A rubber safety edge runs across the curved front of a driverless truck. It needs a carrier along its whole length.

1. The front shell is 2 mm steel with an outside radius of 1,250 mm. The carrier lies against it, 15.3° to each side of the middle, centred 42 mm above the floor.
2. The shell has holes for M5 screws, put in from inside, at 0, ±7 and ±14°. The screws reach 8 mm beyond the shell.
3. The edge is 24 mm high. Its foot is 14 mm wide and 3 mm thick, on a neck 8 mm wide and 2.5 mm long. It must slide in from one end and be replaceable.
4. The edge's thin lead, 3 mm, leaves the back of its foot and passes back through the shell at 8.2°, in a 5 mm bush.
5. Contact can press on the edge with about 1 kN.
6. It is seen, and gets scraped. 200 trucks a year.

The edge needs the same undercut slot over about 670 mm of arc. Milling that in a curved bar would be slow, while an extruded profile has it from the start. A year's need is only some 134 m, but the section is small and solid, so its die is simple. 6063-T6 extrudes cleanly and anodises well.

The section is 15 mm deep and 26 mm high, 1 mm more than the edge above and below. The slot's mouth is 8 mm and its room 14 x 3.5 mm, which gives the 3 mm foot 0.5 mm to slide. The lips are 2.5 mm thick.

Behind the slot, 9 mm of solid metal take the M5 threads, so the screws stay hidden and cannot touch the rubber foot. The flat back rests on the shell all along, and the shell takes the contact force directly.

The straight length is rolled to the 1,250 mm radius, then drilled and tapped, so the holes keep their angles. One more hole takes the lead's bush.

Into a rail of one piece, the edge could not slide with its lead on. From the rail's nearer end to that hole, some 155 mm, the 3 mm lead would have to travel behind the foot, where only 0.5 mm is free. A groove in the slot's floor would not help: the lead needs a bend of about 10 mm radius, and would kink where it turns into the groove and out again. Instead, the drilled rail is sawn in two at 8.2°, through the lead's hole. This makes two parts, a long piece of 512 mm along its back and a short one of 154 mm, and each truck takes one of each. The program has a function for each, and its result is the long piece. Each piece stays where its own screws hold it, so the 2 mm cut stays open and the hole keeps its 5 mm. The edge slides into the long piece from the cut, with its lead hanging free, and the short piece is pushed on over the rest. The bush goes in last, over the lead from inside. On the screw at 14° alone the short piece could turn, so it has one more, at 10°. The shell's designer is asked for a 5.5 mm hole there, 42 mm above the floor like the others. To change the edge, the short piece comes off first.

The part in build123d (millimetres):

```python
"""Bumper rail."""

import math
from functools import cache
from build123d import *

NOSE_X = 255
NOSE_R = 1250
RAIL, RAIL_Z, RAIL_ANGLE = (15, 26), 42, 15.3
RAIL_SCREWS, EDGE_LEAD = (-14, -7, 0, 7, 10, 14), 8.2  # degrees along the front
RAIL_CUT = 2  # the saw's width
ARC_X = NOSE_X - NOSE_R


def outline(*corners):
    """A face through corners (x, y) or (x, y, radius)."""
    points, edges, stops = [Vector(*c[:2]) for c in corners], [], []
    for k, corner in enumerate(corners):
        p = points[k]
        a, b = (points[k - 1] - p).normalized(), (points[(k + 1) % len(points)] - p).normalized()
        r, half = (corner[2] if len(corner) > 2 else 0), math.radians(a.get_angle(b)) / 2
        run = r / math.tan(half) if r else 0
        stops.append((p + a * run, p + (a + b).normalized() * (r / math.sin(half) - r) if r else None, p + b * run))
    for k, (start, middle, end) in enumerate(stops):
        if (start - stops[k - 1][2]).length > 1e-6:
            edges.append(Edge.make_line(stops[k - 1][2], start))
        if middle is not None:
            edges.append(Edge.make_three_point_arc(start, middle, end))
    face = Face(Wire(edges))
    return face if face.normal_at().Z > 0 else -face


def on_front(angle, out=0, z=0):
    """A place on the front arc; its x points outward."""
    return Pos(ARC_X, 0, z) * Rot(0, 0, angle) * Pos(NOSE_R + out, 0, 0)


T_SLOT = (9, 12.5, 7, 4)  # floor and roof from the rail's back; half heights of room and mouth


def rail_section():
    (floor, roof, room, mouth), (deep, half) = T_SLOT, (RAIL[0], RAIL[1] / 2)
    upper = ((floor, room), (roof, room), (roof, mouth), (deep, mouth), (deep, half), (0, half))
    return (*upper, *((x, -z) for x, z in upper[::-1]))


RAIL_PLANE = Plane(on_front(-RAIL_ANGLE, 0, RAIL_Z) * Plane.XZ.location)
FRONT_AXIS = Axis((ARC_X, 0, 0), (0, 0, 1))


@cache
def sawn_rail():
    """The long piece, then the short one."""
    with BuildPart() as rail:
        with BuildSketch(RAIL_PLANE):
            add(outline(*rail_section()))
        revolve(axis=FRONT_AXIS, revolution_arc=2 * RAIL_ANGLE)
        with Locations(*[on_front(a, 0, RAIL_Z) * Rot(0, -90, 0) for a in (*RAIL_SCREWS, EDGE_LEAD)]):
            Hole(2.5, T_SLOT[0] + 0.5)  # M5, and one for the edge's lead
        with Locations(on_front(EDGE_LEAD, 0, RAIL_Z)):
            Box(4 * RAIL[0], RAIL_CUT, 2 * RAIL[1], mode=Mode.SUBTRACT)  # in two pieces, so that the edge goes in with its lead on
    return rail.part.solids().sort_by(Axis.Y)


def make_bumper_rail():
    """The long piece."""
    return sawn_rail()[0]


def make_rail_end():
    """The short piece, which comes off to change the edge."""
    return sawn_rail()[1]


result = make_bumper_rail()
```
